Eight of these rungs join the legs at the two ends of a shelf cage, four at each end. Six carry removable shelves; the two lowest only hold wire mesh.

- Legs: round, 25 mm, upright, axes 560 mm apart. The rung is centred on them and fixed to both.
- Shelf hooks, 30 mm wide, lie loose on top at 243.5 mm each way from the middle. They are made to suit the rung, and their lips reach 11 mm down its outer face.
- A 4 mm mesh wire is fixed along the same face, centred 15 to 25 mm below the top.
- Room: the shelf's end is 10.5 mm inside the legs' plane, and upright mesh wires start 11.5 mm outside it.
- Load: 150 N a hook, or 400 N when someone leans on one corner.
- With the legs it must form a stiff ladder against sideways sway.
- Daily hot wash; must drain. 4,800 a year.

Sway, more than shelf load, sets this piece. The hooks sit 24 mm from the legs' faces, so even 400 N gives only 400 × 24 / 873 mm³ = 11 MPa. What the ladder needs is a deep rung well welded to its legs.

I use 304 rectangular tube, 15 × 30 × 1.5 mm, on edge. The 30 mm depth stiffens the joint and leaves a flat outer face where the hook lips and the mesh wire both find room, one above the other. At 15 mm wide it leaves space for a hook on each side, and it is narrower than the leg, so its walls land on the round tube where a torch can reach.

The ends are coped to the leg's 25 mm diameter. The tube is 540 mm long over the tips of the copes.

Welding closes both ends, so two 6 mm holes in the underside, 25 mm in from the tips, vent and drain it.

CAD program (CadQuery, mm):

```python
"""Bearer."""

from math import sqrt
import cadquery as cq

BASE_W = 600
RAIL_W = 40
LEG_X = (BASE_W - RAIL_W) / 2
DRAIN_D, DRAIN_IN = 6, 25  # two under each hollow, near its ends, to vent, rinse and drain it
TUBE_D = 25
BEARER_WALL = 1.5
BEARER_W, BEARER_H, BEARER_R = 15, 30, 2.5  # width, depth and outer corner radius
BEARER_EAR = sqrt(TUBE_D**2 - BEARER_W**2) / 2  # the coped ends stop this far short of the legs' axes
BEARER_HOLES = [(LEG_X - BEARER_EAR - DRAIN_IN, DRAIN_D)]


def box_tube(length, w, h, wall, r, holes):
    """Rectangular tube along x, about the origin, with pairs of holes in its underside."""
    bore = cq.Workplane("XY").box(length, w - 2 * wall, h - 2 * wall).edges("|X").fillet(r - wall)
    tube = cq.Workplane("XY").box(length, w, h).edges("|X").fillet(r).cut(bore)
    for x, d in holes:
        drains = (
            cq.Workplane("XY", origin=(0, 0, -h / 2))
            .pushPoints([(-x, 0), (x, 0)])
            .circle(d / 2)
            .extrude(h / 2)
        )
        tube = tube.cut(drains)
    return tube


span = 2 * LEG_X
holes = BEARER_HOLES

# the tube runs from leg axis to leg axis, and the legs cope its ends
legs = cq.Workplane("XY").rarray(span, 1, 2, 1).circle(TUBE_D / 2).extrude(BEARER_H, both=True)
rail = box_tube(span, BEARER_W, BEARER_H, BEARER_WALL, BEARER_R, holes).cut(legs)

result = rail
```
